On a spraying drone the tank hangs through a 190 x 330 mm opening in the lower deck plate, and spray can blow up through the gap into the electronics. This part shields that gap from below.

Measured from the plate's underside, the tank is about 178 x 313 mm at the plate and narrows to about 174 x 267 mm at 112 mm down, where its middle lies about 4 mm ahead of the opening's. The tank is lowered in from above after this part is fitted, and must not rub on it. It holds 16 L and is HDPE with 3 mm walls. M3 screws are available in the plate at 30 mm either side of the centre line, 180 mm ahead of and behind the centre. Round pillars, 6 mm across, come down from the plate with their axes 112 mm either side of the centre line. It carries no load but rotor wash, at -10 to 70 °C. Make 200 a year with a cheap tool.

A long, close sleeve round the tank keeps spray out better than a flat lip, because drops have to climb a narrow gap. The sleeve is 112 mm deep. Inside it measures 200 x 332 mm at the plate and 188 x 294 mm at its lower end, where about 7 mm is left along each long side of the tank. In front of the tank the gap there is about 9 mm and behind it 17 mm, so the ends are less well shielded. The wide mouth also guides the tank in from above.

These gaps are for an empty tank. When it is full, about 1.9 kPa bulges its flat sides by 2 to 3 mm, and by more when warm or left standing. The 7 mm a side leave about 4 mm for that further bulge. A sleeve 8 mm narrower would shield better, but it would leave only about 3 mm a side, and the full tank could rub on its lower end.

The taper, about 3 degrees on the long sides, lets the part leave its tool. That makes it a simple vacuum forming in ASA, which stands weather and 70 °C. The closed end is cut off after forming.

The sheet must be 3 mm thick. The sleeve and its closed end cover about 1570 cm², drawn from a mouth of 635 cm², so the sheet thins about 2.5 times, to the 1.2 mm drawn on average. A male tool keeps the inside to size. The flange stays up to 3 mm thick; with the 2.5 mm plate and a 4 mm nut that takes 9.5 mm of an M3 x 10 screw.

A flange of 214 x 378 mm lies against the plate. It is widest at the ends, where four 3.4 mm holes take the screws. Along the sides it stops at 107 mm from the centre line, 2 mm short of the pillars.

The part in CadQuery (millimetres):

```python
"""Belly cover. A flange against the lower plate, and a sleeve round the tank."""

import cadquery as cq

SIDES = (1, -1)
CLEAR = {3: 3.4, 4: 4.5, 5: 5.5}  # clearance holes
BELLY_WALL, BELLY_DEEP, BELLY_FLANGE, BELLY_TOP, BELLY_END = 1.2, 112, (214, 378, 66), (200, 332, 58), (188, 294, 52)  # wide enough for the full tank's bulge
BELLY_SCREWS = [(s * 30, t * 180) for s in SIDES for t in SIDES]


def rounded(wide, long, corner):
    return cq.Sketch().rect(wide, long).vertices().fillet(corner).reset()


def belly_well(grow, beyond):
    sections = []
    for share in (-beyond, 1 + beyond):
        wide, long, corner = (a + (b - a) * share for a, b in zip(BELLY_TOP, BELLY_END))
        section = rounded(wide + 2 * grow, long + 2 * grow, corner + grow)
        sections.append(section.moved(cq.Location(cq.Vector(0, 0, -BELLY_DEEP * share))))
    return cq.Workplane("XY").placeSketch(*sections).loft(ruled=True)


belly = (
    cq.Workplane("XY")
    .placeSketch(rounded(*BELLY_FLANGE))
    .extrude(-BELLY_WALL)
    .faces(">Z")
    .workplane(origin=(0, 0, 0))
    .pushPoints(BELLY_SCREWS)
    .hole(CLEAR[3])
    .union(belly_well(BELLY_WALL, 0))
    .cut(belly_well(0, 0.05))
)

result = belly
```
